We need 60,000 inner covers a year for a 105 mm wide, 600 V breaker. The cover shuts in the mechanism, keeps arc gas from the operator and holds three pole boxes down. In mm from centre line (x), lower edge (y) and panel (z):

- Base joint: z 44 to y 106, slope (114, 41) to (136, 61.5), then z 61.5. Screws 2.9 at x ±17.5, y 42.5 and 141.2.
- Pole boxes end at z 54.5.
- Yoke: turns about y 75.5, z 56.5; radius 33, width 36.4. Handle stem 14.4 × 6 swings 15.5° up, 16.5° down; a shield of inside radius 35 follows it.
- Test button: x 16.3, y 59.5, stroke 3.6.
- Trip lever: finger to x 33 at y 59; trip unit's arm at x 23 to 26.5, y 41. Switch pin: x −33, y 88 to 96.
- Accessories: 19 × 66 × 20 deep at x ±39, y 91.
- Front cover: back at z 78, but screw bosses and side skirts (y 78 to 112) reach z 73.3; screws x ±45.8, y 148; catches x ±38, y 50.
- Drivers reach terminals (x 0, ±35) and panel screws (x ±17.5) at y 149.5. The panel screws are M4, pass through the cover and bear on it at z 73.3.

So many pockets, wells and windows in one piece call for injection moulding. PBT-GF30 V0 is stiff, insulating and flame retardant.

A drum covers the yoke. Its inside radius of 33.3 mm clears the yoke's 33 mm sweep, and its outside radius of 34.8 mm guides the 35 mm shield. The stem's slot is 15.2 mm wide. The button slides in the drum's side and stops on a post.

The accessory pockets hang from the deck and do a second job. Their undersides, with a cross rib, lie at z 54.6, 0.1 mm over the pole boxes, so the boxes cannot lift. Small windows let the lever's finger and the switch pin in. The wire outlets in the sides, at y 83, end at the pockets' floor, z 56.6, which leaves the wires 16.7 mm below the front cover's skirts. Outlets down to z 49 would reach 5.6 mm below the pockets' undersides, and so open the side walls beside the pole boxes.

Lips at the upper end shut the lug pockets off from the mechanism. The holes for the front cover's screws are blind, so no gas reaches those screws. The terminal drivers' channels, 8.1 mm wide, cannot be blind: they open the lug pockets, where the pole boxes blow out their gas, to the front. In service a front plate must cover them to shield the operator. It is asked of the switchboard's designer: a plate before the front cover, closed over the full 105 mm width from y 140 to 160, as the channels start at y 144.7 and run out through the upper edge. Deep solid areas near the terminals are cored to keep the walls even.

CAD program (FreeCAD, mm):

```python
"""Middle cover."""

import math
import FreeCAD as App
import Part
from FreeCAD import Vector

WIDTH, HEIGHT, DEPTH, PITCH = 105, 160, 82.5, 35
WALL = 2
DRAFT = 0.5
FIT = 0.1
HALF = WIDTH / 2
POLES, GAPS = (-PITCH, 0, PITCH), (-PITCH / 2, PITCH / 2)
BAY_Y = 48
ROOM_Y = 138.8
SHOULDER_Y = 155.5
LEG_Z = 17.5
SEAM_Z = 44
TOP_Z = 61.5
SKIRT_Z = 73.3
DECK_Z = 78
PANEL_Z = 91
ROOM_X = 49.85
STRIP_X = 51.2
RECESS_Y = (81, 106)
RECESS = 0.6
SLOPE = [(114, 41), (136, TOP_Z)]  # the joint between base and middle cover rises here
MOUNT_Y, MOUNT_WELL = (10.5, 149.5), 7.8  # four M4 panel screws on 35 x 139
UPPER_MOUNT = (GAPS[1], MOUNT_Y[1])
POST_Y, HOOD_Y, RIB_Y, ACCESSORY_X, ACCESSORY_Y, CORE_Y, HOLD_Z = 38.8, 45.6, 112, 39, (57, 125), 139.2, 54.6
HOOD_X, HOOD_Z, WELL_X, FINGER_X, STRIKER_X = (10, 29.6), 46, (13.5, 27.6), 33, 23
CASE_SCREWS = [(42.5, SEAM_Z), (141.2, TOP_Z)]  # height and depth of the joint under each pair
LUG = 3
COVER_SCREW = (45.8, 148)
SEAL_HOLE = (-25.9, 153.3)
ACCESS = (9.2, 7.8)  # oval hole in the front cover for the terminal key
CATCH_X = 38
CATCH_Z = 71
BUTTON = (16.3, 59.5)
BUTTON_STROKE = 3.6
BUTTON_LUG_Z = 87
YOKE_PIVOT = Vector(0, 75.5, 56.5)
HUMP_R = (33.3, 34.8)
HUMP_X = (18.7, 20.3)
SHIELD_R = (35, 36.2)
SHIELD_X = 11


def narrowing(start, end):
    """How far the draft moves each side inwards between two levels."""
    return abs(end - start) * math.tan(math.radians(DRAFT))


def pair(shape):
    """The shape and its mirror image on the other side of the cover."""
    return [shape, shape.mirror(Vector(0, 0, 0), Vector(1, 0, 0))]


def polygon(points, z, inset=0):
    """Closed wire through counterclockwise points, with all sides moved inwards."""
    corners = []
    for i, (x, y) in enumerate(points):
        before, after = points[i - 1], points[(i + 1) % len(points)]
        u = Vector(x - before[0], y - before[1], 0).normalize()
        v = Vector(after[0] - x, after[1] - y, 0).normalize()
        k = inset / (1 + u.dot(v))
        corners.append(Vector(x - (u.y + v.y) * k, y + (u.x + v.x) * k, z))
    return Part.makePolygon(corners + corners[:1])


def rounded(x0, x1, y0, y1, r, z):
    """Wire of a rectangle with round corners."""
    k = r * (1 - math.sqrt(0.5))
    p = [Vector(x, y, z) for x, y in (
        (x0, y0 + r), (x0 + k, y0 + k), (x0 + r, y0),
        (x1 - r, y0), (x1 - k, y0 + k), (x1, y0 + r),
        (x1, y1 - r), (x1 - k, y1 - k), (x1 - r, y1),
        (x0 + r, y1), (x0 + k, y1 - k), (x0, y1 - r))]
    edges = []
    for i in (0, 3, 6, 9):
        edges.append(Part.Arc(p[i], p[i + 1], p[i + 2]).toShape())
        edges.append(Part.LineSegment(p[i + 2], p[(i + 3) % 12]).toShape())
    return Part.Wire(edges)


def outline(start, end, points):
    """A moulded boss or pocket, which narrows towards its end."""
    return Part.makeLoft([polygon(points, start), polygon(points, end, narrowing(start, end))], True, True)


def rect(start, end, x0, x1, y0, y1, r=0):
    x0, x1 = min(x0, x1), max(x0, x1)
    if not r:
        return outline(start, end, [(x0, y0), (x1, y0), (x1, y1), (x0, y1)])
    d = narrowing(start, end)
    return Part.makeLoft([rounded(x0, x1, y0, y1, r, start),
                          rounded(x0 + d, x1 - d, y0 + d, y1 - d, r - d, end)], True, True)


def bands(start, end, x, half, y0, y1, r=0):
    return pair(rect(start, end, x - half, x + half, y0, y1, r))


def disc(start, end, d, x, y):
    wide, narrow = d / 2, d / 2 - narrowing(start, end)
    if end > start:
        return Part.makeCone(wide, narrow, end - start, Vector(x, y, start))
    return Part.makeCone(narrow, wide, start - end, Vector(x, y, end))


def channel_wire(x, y, r, z):
    """Round at its lower end, and open beyond the cover's edge."""
    a, b = Vector(x - r, y, z), Vector(x + r, y, z)
    c, d = Vector(x + r, HEIGHT, z), Vector(x - r, HEIGHT, z)
    return Part.Wire([Part.Arc(a, Vector(x, y - r, z), b).toShape(),
                      Part.LineSegment(b, c).toShape(),
                      Part.LineSegment(c, d).toShape(),
                      Part.LineSegment(d, a).toShape()])


def channel(start, end, x, y, width):
    return Part.makeLoft([channel_wire(x, y, width / 2, start),
                          channel_wire(x, y, width / 2 - narrowing(start, end), end)], True, True)


def side_profile(x0, x1, points):
    """Extrudes a profile that is seen from the side."""
    corners = [Vector(x0, y, z) for y, z in points]
    return Part.Face(Part.makePolygon(corners + corners[:1])).extrude(Vector(x1 - x0, 0, 0))


def drum(r, x0, x1):
    """Cylinder about the yoke's pivot."""
    return Part.makeCylinder(r, x1 - x0, YOKE_PIVOT + Vector(x1, 0, 0), Vector(-1, 0, 0))


def case_outline():
    low, high = RECESS_Y
    side = [(HALF, BAY_Y), (HALF, low), (HALF - RECESS, low + 1), (HALF - RECESS, high - 1), (HALF, high),
            (HALF, 154), (STRIP_X, SHOULDER_Y)]
    return side + [(-x, y) for x, y in reversed(side)]


def joint_profile():
    """All that lies in front of the base, seen from the side."""
    return [(-30, LEG_Z), (BAY_Y - 0.7, LEG_Z), (BAY_Y + 0.3, SEAM_Z), (RECESS_Y[1], SEAM_Z), (108, SLOPE[0][1]), *SLOPE,
            (HEIGHT + 30, TOP_Z), (HEIGHT + 30, 120), (-30, 120)]


def hump(r, half, low):
    """The drum over the yoke, from the deck's underside up."""
    return rect(DECK_Z - WALL, 100, -half, half, low, HEIGHT).common(drum(r, -HALF, HALF))


def button_stem(grow=0):
    """Dovetail section of the button's stem, about the button's axis."""
    return [(2.3 - 9 * grow, -1.2 - grow), (2.9, -1.2 - grow), (4.3 + grow, -2.2 - grow), (4.3 + grow, 2.2 + grow),
            (2.9, 1.2 + grow), (2.3 - 9 * grow, 1.2 + grow)]


def skirt_profile(top):
    return [(78, DECK_Z), (81.2, SKIRT_Z), (top, SKIRT_Z), (top + 3.4, DECK_Z)]


def cut_deck_openings(shape):
    """All that is sunk into the middle cover from the front."""
    # accessory pockets
    shape = shape.cut(bands(DECK_Z, HOLD_Z + WALL, ACCESSORY_X, 10, *ACCESSORY_Y, r=1.5))
    shape = shape.cut(pair(disc(DECK_Z, SKIRT_Z, MOUNT_WELL, *UPPER_MOUNT)))
    shape = shape.cut(pair(disc(DECK_Z, SKIRT_Z, 11.2, *COVER_SCREW)))
    shape = shape.cut(bands(DECK_Z, SKIRT_Z, HALF, 6, 143.3, 151.3))
    shape = shape.cut(pair(disc(SKIRT_Z, TOP_Z, 4.7, *UPPER_MOUNT)))
    # blind, so that no arc gas reaches the cover screws
    shape = shape.cut(pair(disc(SKIRT_Z, TOP_Z + WALL, 3.5, *COVER_SCREW)))
    shape = shape.cut(disc(DECK_Z, DECK_Z - 6, 2, *SEAL_HOLE))
    # screw wells
    shape = shape.cut(pair(disc(DECK_Z, TOP_Z + LUG, 6.3, GAPS[1], CASE_SCREWS[1][0])))
    shape = shape.cut(pair(side_profile(ROOM_X - 2, WIDTH, skirt_profile(112.2))))
    # wire outlets, no deeper than the accessory pockets, so that the side walls stay shut beside the pole boxes
    shape = shape.cut(bands(DECK_Z, HOLD_Z + WALL, HALF, 4, 81.8, 84.6))
    # ways for the catches
    return shape.cut(bands(DECK_Z, CATCH_Z, CATCH_X, 4.4, BAY_Y + WALL - FIT, BAY_Y + 7))


cover = outline(DECK_Z, SLOPE[0][1], case_outline())
cover = cover.common(side_profile(-WIDTH, WIDTH, joint_profile()))

# hoods over the trip bar's ends, between the ways to the load screws
cover = cover.fuse(pair(rect(DECK_Z, HOOD_Z, *HOOD_X, HOOD_Y, BAY_Y + 1)))

# screw lugs
cover = cover.fuse(bands(SEAM_Z + LUG, SEAM_Z, GAPS[1], 5.2, POST_Y, BAY_Y + 1, r=2))

room = rect(SLOPE[0][1], DECK_Z - WALL, 0.2 - ROOM_X, ROOM_X - 0.2, BAY_Y + WALL - 0.2, ROOM_Y - 1.6, r=1)
cover = cover.cut(room)
cover = cover.cut(pair(rect(SLOPE[0][1], DECK_Z - WALL, *WELL_X, BAY_Y - 0.7, BAY_Y + 5)))

# way of the arm that the trip unit lifts
cover = cover.cut(rect(SEAM_Z, DECK_Z - 3, STRIKER_X - 0.6, WELL_X[1] - 0.4, HOOD_Y - 0.3, BAY_Y))

# accessory pockets and ribs, which hold the pole boxes down
holders = bands(DECK_Z - WALL, HOLD_Z, ACCESSORY_X, 12, ACCESSORY_Y[0] - WALL, ACCESSORY_Y[1] + WALL)
holders.append(rect(DECK_Z - WALL, HOLD_Z, -28, 28, RIB_Y - WALL / 2, RIB_Y + WALL / 2))
holders += bands(DECK_Z - WALL, HOLD_Z, 8, WALL / 2, RIB_Y, ROOM_Y - 1)
cover = cover.fuse(holders)

# windows where releases work the trip lever, and switches feel the switch pin
cover = cover.cut(rect(HOLD_Z, DECK_Z - 3, WELL_X[1] - 2, FINGER_X + 0.7, ACCESSORY_Y[0] - 3, 63))
cover = cover.cut(rect(HOLD_Z, DECK_Z - 3, 2 - WELL_X[1], -FINGER_X - 0.7, 86.8, 96.8))

# lips that shut the terminal pockets off from the mechanism
lips = pair(rect(TOP_Z, HOLD_Z, GAPS[1] + 2.3, ROOM_X - 0.8, ROOM_Y - 1.7, ROOM_Y - 0.2))
lips.append(rect(TOP_Z, HOLD_Z, GAPS[0] + 2.3, GAPS[1] - 2.3, ROOM_Y - 1.7, ROOM_Y - 0.2))
cover = cover.fuse(lips)

cover = cover.fuse(hump(HUMP_R[1], HUMP_X[1], BAY_Y + 0.5))

# rails of the shield
rail = drum(SHIELD_R[1] - 0.2, SHIELD_X + 0.25, SHIELD_X + 1.5)
rail = rail.cut(Part.makeBox(WIDTH, HEIGHT, DECK_Z, Vector(-HALF, 0, 0)))
cover = cover.fuse(pair(rail))

cover = cover.cut(hump(HUMP_R[0], HUMP_X[0], BAY_Y + WALL + 0.3))

# slot for the handle's stem
cover = cover.cut(rect(DECK_Z, 100, -7.6, 7.6, 62, 91.2))

bx, by = BUTTON
cover = cover.cut(outline(PANEL_Z, DECK_Z - WALL, [(bx + x, by + y) for x, y in button_stem(0.25)]))
cover = cover.cut(rect(PANEL_Z, DEPTH, bx - 3.2, bx + 5, by - 3, by + 3))

# post that stops the button
cover = cover.fuse(disc(DECK_Z, BUTTON_LUG_Z - BUTTON_STROKE, 3.3, bx + 7.1, by))

# channels to the terminal screws
cover = cover.cut([channel(TOP_Z, DECK_Z, x, MOUNT_Y[1] - 0.7, ACCESS[1] + 0.3) for x in POLES])

# coring
cover = cover.cut(bands(TOP_Z, SKIRT_Z - WALL, 45.6, 4.7, ROOM_Y + 1, 143.8))
cover = cover.cut(bands(TOP_Z, SKIRT_Z - WALL, 45.6, 4.7, 152.2, 153.8))
cover = cover.cut(rect(TOP_Z, DECK_Z - WALL, -9, 9, CORE_Y, 143))
cover = cover.cut(bands(TOP_Z, DECK_Z - WALL, 9, 3, CORE_Y, 153.5, r=1))
cover = cover.cut(bands(TOP_Z, DECK_Z - WALL, 26, 3, CORE_Y, 150.5, r=1))
cover = cover.cut(bands(TOP_Z, DECK_Z - WALL, 33, 7, CORE_Y, 143))
cover = cover.cut(bands(TOP_Z, DECK_Z - WALL, 42, 8.3, CORE_Y, 141.2))

cover = cut_deck_openings(cover)
for y, z in CASE_SCREWS:
    cover = cover.cut(pair(Part.makeCylinder(3.3 / 2, LUG, Vector(GAPS[1], y, z))))

# ledges for the front cover's catches
cover = cover.cut(bands(SEAM_Z, CATCH_Z, CATCH_X, 4.8, BAY_Y + 1.2, BAY_Y + 5))

result = cover.removeSplitter()
Part.show(result)
```
